Output end of a small gear drive. A valve pod is plugged on to it by hand, unseen. Distances run forwards from its rear face.

- Behind: a steel journal 7.96 across with two flats 6 apart enters from 0 to 10; its end is tapped M3 for a pan screw with a 5.6 head.
- Ahead: the pod's coupling, 16.3 outside, covers 13 to 32.5; its socket may reach 24. It must fit at one angle only, and may have 1.4° of play each way.
- Two slotted light gates, gap 3, are centred at 5.7, with beams 13.1 above the axis and 3.2 to each side. One must open at each end of the pod's 60° turn, and only there.
- Room: 32 across.
- 1.77 N m at a stall, both ways.
- Dry, indoors. 3,000 a year.

Hub, code disc and spline are one moulding in glass-filled PA6, so the notches keep their angle to the teeth.

The spline is 12.2 mm over eight teeth, two of them joined into a wide one, so the coupling fits one way. Lengths are stepped for blind entry: a round nose of 11 mm centres the coupling, the wide tooth of 8 mm finds its angle, and the others follow at 7 mm.

The disc, 30 × 1.2 mm, has 0.9 mm of air on each side in the gates. Two notches 1 mm wide reach in past the beams. Their angles include the 1.4° of play, so a notch is centred on its beam when the pod has reached its stop. Half its width is 2.1° at the beam, 13.5 mm from the axis: the gate opens that much early, and the motor must run on to the stop.

The rear seat tapers and ends 0.09 mm tighter than the flats; the screw draws it on without backlash. Its head sits inside the hollow nose on a 2.5 mm web.

The part in OpenSCAD (millimetres):

```openscad
// Spline. The output spline and its code disc: one notch stands in a light gate when the valve lies on either stop.

$fn = 96;
eps = 0.01;

DRAFT = 0.6;
SLOPE = tan(DRAFT);
M3_CLEAR = 3.4;
CARRIER_AT = 9.7;
CARRIER_L = 26.3;
JOURNAL_BORE = 8;
CARRIER_FLAT = 3;
BAY_FLOOR = 17.5;
HUB_AT = 26;
HUB_D = 12.6;
HUB_L = 12;
HUB_WEB = 2.5;
HUB_BORE = 6;
HUB_GRIP = 0.09;
SPLINE_D = 12.2;
SPLINE_ROOT_D = 9;
SPLINE_TOOTH = 1.8;
SPLINE_L = 7;
SPLINE_PLAY = 0.15;
KEY_L = 8;
NOSE_L = 11;  // the round nose enters the coupling first, then the wide tooth, then the rest
LOST_MOTION = SPLINE_PLAY / (SPLINE_D / 2) * 180 / PI;  // each way
DISC_AT = 31.7;
DISC_D = 30;
DISC_T = 1.2;
NOTCH_W = 1;
NOTCH_R = 12;
GATE_BEAM = 4.4;
GATE_Y = 3.2;
STROKE = 60;

HUB_SEAT = CARRIER_AT + CARRIER_L - HUB_AT;
DISC_Z = DISC_AT - DISC_T / 2 - HUB_AT;

gate = 90 - acos(GATE_Y / sqrt(pow(GATE_Y, 2) + pow(BAY_FLOOR - GATE_BEAM, 2)));
top = HUB_L + NOSE_L;
root_r = SPLINE_ROOT_D / 2 + 0.02;
nose_r = root_r - NOSE_L * SLOPE;

function polar(r, angle) = [r * cos(angle), r * sin(angle)];

// A solid of revolution about z from its (radius, z) outline.
module turned(points) {
    rotate_extrude() polygon(points);
}

// The drafted space between the tooth on +x and the next one, 45 degrees on.
module tooth_gap() {
    root_x = sqrt(pow(SPLINE_ROOT_D / 2, 2) - pow(SPLINE_TOOTH / 2, 2));
    hull()
        for (side = [0, 1], x = [root_x, SPLINE_D])
            rotate(45 * side)
                translate([x, (1 - 2 * side) * SPLINE_TOOTH / 2, -2 * eps])
                    cylinder(h = KEY_L + 3 * eps, r1 = 0, r2 = (KEY_L + eps) * SLOPE, $fn = 24);
}

// Eight teeth; two are joined into a wide one, so that the pod seats one way.
module spline_teeth() {
    difference() {
        translate([0, 0, -eps])
            cylinder(h = KEY_L + eps, r1 = SPLINE_D / 2 + eps * SLOPE, r2 = SPLINE_D / 2 - KEY_L * SLOPE);
        for (i = [1:7])
            rotate(90 + 45 * i) tooth_gap();
        // only the wide tooth reaches KEY_L
        translate([0, 0, SPLINE_L])
            linear_extrude(KEY_L)
                polygon(concat([[0, 0]], [for (i = [0:6]) polar(SPLINE_D, 157.5 + 45 * i)]));
    }
}

// A drafted round with two flats.
module carrier_seat() {
    h = HUB_SEAT + eps;
    flat = CARRIER_FLAT - HUB_GRIP / 2;
    translate([0, 0, -eps])
        intersection() {
            cylinder(h = h, d1 = JOURNAL_BORE + 2 * h * SLOPE, d2 = JOURNAL_BORE);
            rotate([90, 0, 90])
                linear_extrude(2 * JOURNAL_BORE, center = true)
                    polygon([[-flat - h * SLOPE, 0], [flat + h * SLOPE, 0], [flat, h], [-flat, h]]);
        }
}

module notch() {
    translate([0, 0, DISC_Z - eps])
        linear_extrude(DISC_T + 2 * eps)
            hull()
                for (x = [NOTCH_R + NOTCH_W / 2, DISC_D - NOTCH_R - NOTCH_W / 2])
                    translate([x, 0]) circle(d = NOTCH_W);
}

difference() {
    union() {
        // hub, disc and nose
        turned([[0, 0], [HUB_D / 2 - 0.1, 0], [HUB_D / 2, DISC_Z], [DISC_D / 2, DISC_Z], [DISC_D / 2, DISC_Z + DISC_T],
                [HUB_D / 2, DISC_Z + DISC_T], [SPLINE_D / 2 + 0.1, HUB_L],
                [root_r, HUB_L], [nose_r, top - 0.7], [nose_r - 0.5, top], [0, top]]);
        translate([0, 0, HUB_L]) spline_teeth();
    }
    for (angle = [90 + gate + LOST_MOTION, 90 - gate - STROKE - LOST_MOTION])
        rotate(angle) notch();
    carrier_seat();  // the screw draws the drafted seat tight on to the carrier's flats
    turned([[0, -eps], [M3_CLEAR / 2, -eps], [M3_CLEAR / 2, HUB_SEAT + HUB_WEB], [HUB_BORE / 2, HUB_SEAT + HUB_WEB],
            [HUB_BORE / 2 + 0.1, top], [HUB_BORE / 2 + 0.1, top + eps], [0, top + eps]]);
}
```
